Inside a pipette's handle a rod carries the thumb's movement down to the piston. The underside of a deck in the handle is the datum, up being positive.

- The deck has a 7.4 mm hole. At rest the rod is pushed up against the deck's underside, and this sets the top of the stroke.
- Its flat foot presses on the piston's holder at -68 mm.
- A stem with a 7.2 mm bore seats on a shoulder at +47.5 mm. Above that it needs an M5 x 0.8 male thread up to +60 mm.
- It moves down 12.15 mm. The lowest 24 mm then lie in a bore of 7.7 mm at its narrowest.
- Axial load: up to 8 N, from a spring and a seal.
- It must be held from below while the stem is screwed on.
- Mass at most 5 g; steam at 121 °C; 20,000 a year.

At 5 g steel is out: a solid 7 mm bar of this length weighs about 39 g. Moulded in PP-GF30 the rod comes to under 4 g.

A solid 7 mm plastic section would sink and warp, so I core it to a cross of 2 mm ribs in four bays, with thin discs between. Buckling is no worry: over the 68 mm below the deck, π² x 6000 x 57 / 68² is about 700 N, against 8 N.

A collar, 10 mm across and 2.5 mm thick, meets the deck round its hole and stops the rod. The foot is a hexagon, 5.5 mm across flats and 4 mm long, for a nut driver from below. The M5 stud has a 1.8 mm core hole, which keeps its wall near that of the ribs. The mould parts along the rod, and one pin draws out of the stud.

The model, in FreeCAD:

```python
"""Rod. A ribbed rod with the stop collar and a hollow threaded stud. A nut driver holds its hexagonal foot while the stem is screwed on.
Z = 0 is the rod's flat foot, 68 mm below the deck's underside, and up is positive.
DECK_Z (the deck's top), ROD_Z and SHOULDER_Z are heights above the handle's lower end."""

import FreeCAD as App
import Part
from FreeCAD import Vector
import math

DRAFT = 0.5
LEAN = math.tan(math.radians(DRAFT))
WALL = 2.5
DECK_Z = 83
ROD_Z, ROD_D, ROD_RIB, ROD_BAYS, ROD_AF, ROD_HEX_L, COLLAR_D, SHOULDER_Z = 12.5, 7, 2, 4, 5.5, 4, 10, 128
STUD_D = 5
STUD_L = 12.5
STUD_BORE = 1.8

shoulder_z = SHOULDER_Z - ROD_Z
bay = (shoulder_z - ROD_HEX_L) / ROD_BAYS
rod = Part.makeCylinder(ROD_D / 2, shoulder_z - ROD_HEX_L, Vector(0, 0, ROD_HEX_L))

# four pockets in each bay leave a cross between the ribs
pocket = Part.makeBox(ROD_D, ROD_D, bay - ROD_RIB)
pocket = pocket.makeFillet(0.8, [e for e in pocket.Edges if e.BoundBox.YLength > ROD_D / 2])
sides = (ROD_RIB / 2, -ROD_RIB / 2 - ROD_D)
pockets = [
    pocket.translated(Vector(x, y, ROD_HEX_L + i * bay))
    for i in range(ROD_BAYS)
    for x in sides
    for y in sides
]
rod = rod.cut(pockets)

# hexagonal foot
hex_r = ROD_AF / 2 / math.cos(math.radians(30))
corners = [
    Vector(hex_r * math.cos(math.radians(60 * i)), hex_r * math.sin(math.radians(60 * i)), 0)
    for i in range(6)
]
foot = Part.Face(Part.makePolygon(corners + corners[:1])).extrude(Vector(0, 0, ROD_HEX_L))

collar = Part.makeCylinder(COLLAR_D / 2, WALL, Vector(0, 0, DECK_Z - 2 * WALL - ROD_Z))
stud = Part.makeCylinder(STUD_D / 2, STUD_L, Vector(0, 0, shoulder_z))
bore = Part.makeCone(STUD_BORE / 2 - STUD_L * LEAN, STUD_BORE / 2, STUD_L, Vector(0, 0, shoulder_z))
rod = rod.fuse([foot, collar, stud]).removeSplitter().cut(bore)

result = rod
Part.show(result)
```
